Whenever the fibre is unplugged from a handheld laser welding head, a plug must close its socket against workshop dust, since the collimating optics lie behind it. The socket has a 15.55 mm guide bore and two opposite keyways, 2.7 mm wide and deep, in its end face; counted inward from that face, sprung contacts stand in the bore at 13.1 and 17.1 mm, and the fibre's cone seat begins at 20 mm. A locking ring with a 2 mm end wall lies on the end face, held by a 29 N spring: its 15.75 mm hole has two slots that reach 10.4 mm from the axis, and after a 45° turn the wall covers whatever lies in the keyways. The plug is put in and taken out in gloves, and 1,500 are made per year.

The plug locks as the fibre does, with a cross pin under the ring's end wall. A bought 2.5 × 20 mm pin is bonded into a reamed 2.52 mm hole with retaining compound, which is simpler than turning two pins on the body. To m6 the pin measures 2.502 to 2.508 mm, so it slides in with 0.012 to 0.018 mm of clearance for the compound. A stop centres it to 0.2 mm while the compound sets, as the ring's slots leave 0.4 mm at each end. I don't press it in: for a 2.48 mm hole, 15.5 mm long, it is over 0.02 mm too big. Even at a pressure of 240 MPa, about the yield stress of 303, and a friction of 0.15, pressing takes 0.15 × 240 × π × 2.5 × 15.5 = 4.4 kN. That is 890 MPa in the pin, which would bend or seize on the way.

The slots in the ring would let dust past a seal in its hole, so I seal on the ring's outer face, outside them. An O-ring of 20 mm bore and 1.5 mm cord sits on a 20.2 mm step under the head. Pin and head leave it a gap of 1.25 mm, a squeeze of 17%.

The shank is 15.47 mm, with a chamfered nose to find the bore. It ends 8 mm inside the socket, 12 mm short of the cone seat and clear of the contacts, so it can neither scratch the one nor wear the others. The 23.5 mm head stays outside for the fingers.

Turned stainless 303 stands up to spatter and holds the bonded pin firmly.

The model, in build123d:

```python
"""Dust plug. x runs from its nose outward, and the socket's end face is at x = 8.

Names in _U are places along the axis of the welding head's grip, on which the nose is at PLUG_U.
"""

from math import radians, tan
from build123d import *

INSERT_D = 5
SOCKET_U = 120
SOCKET_L = 29
FERRULE_D = 15.5
PIN_D = 2.5
PLUG_U, PLUG_L, PLUG_HEAD_U = 141, 15, 152.25
PIN_U = SOCKET_U + SOCKET_L - PIN_D / 2
Z = Vector(0, 0, 1)
PITCH = {2: 0.4, 2.5: 0.45, 3: 0.5, 4: 0.7, INSERT_D: 0.5, 6: 1}


class Holes:
    def __init__(self, spots, way, d, depth, kind="drill"):  # drill, flat, bore, ream, tap, flat tap, sink
        self.spots, self.way, self.d, self.depth, self.kind = spots, way, d, depth, kind


class Turned:
    def __init__(self, outside, inside):  # (x, diameter), from front to back
        self.outside, self.inside = outside, inside


def spin(points, plane=Plane.XY, mode=Mode.ADD):
    """Revolves (x, diameter) points about the plane's x axis."""
    with BuildSketch(plane, mode=Mode.PRIVATE) as sketch:
        Polygon(*[(x, d / 2) for x, d in points], align=None)
    revolve(sketch.sketch, Axis(plane.origin, plane.x_dir), mode=mode)


def turn(piece):
    inside = piece.inside or [(piece.outside[0][0], 0), (piece.outside[-1][0], 0)]
    spin(piece.outside + inside[::-1])


def pilot(holes):
    """Diameter and depth of the drill that goes before a tap or reamer."""
    if "tap" in holes.kind:
        return holes.d - PITCH[holes.d], holes.depth + 1.8 * PITCH[holes.d]
    if holes.kind == "ream":
        return round(holes.d - 0.2, 1), holes.depth + 0.6
    return holes.d, holes.depth


def drill(*groups):
    for holes in groups:
        core, deep = pilot(holes)
        point = 0 if holes.kind in ("flat", "flat tap", "bore") else core / 2 * tan(radians(20))
        mouth = [(0, holes.d), (holes.depth, holes.d)]
        if holes.kind == "sink":
            mouth = [(0, holes.d + 2.3), (1.15, holes.d), (deep, holes.d)]
        steps = mouth + ([(holes.depth, core), (deep, core)] if core < holes.d else [])
        for p in holes.spots:
            plane = Plane(p, x_dir=holes.way, z_dir=Plane(p, z_dir=holes.way).x_dir)
            spin([(0, 0), *steps, (deep + point, 0)], plane, Mode.SUBTRACT)


PLUG_D, PLUG_HEAD = FERRULE_D - 0.03, PLUG_HEAD_U - PLUG_U
PLUG = Turned([(0, PLUG_D - 1.2), (1, PLUG_D), (PLUG_HEAD - 0.9, PLUG_D), (PLUG_HEAD - 0.9, 20.2), (PLUG_HEAD, 20.2), (PLUG_HEAD, 23.5),
               (PLUG_L - 1.4, 23.5), (PLUG_L - 1, 22.7), (PLUG_L - 1, 20), (PLUG_L, 19.4)], [])
PLUG_HOLES = {"cross pin": Holes([(PIN_U - PLUG_U, 0, PLUG_D / 2)], -Z, PIN_D + 0.02, PLUG_D + 0.5, "ream")}  # the pin is bonded in

with BuildPart() as plug:
    turn(PLUG)
    drill(*PLUG_HOLES.values())

result = plug.part
```
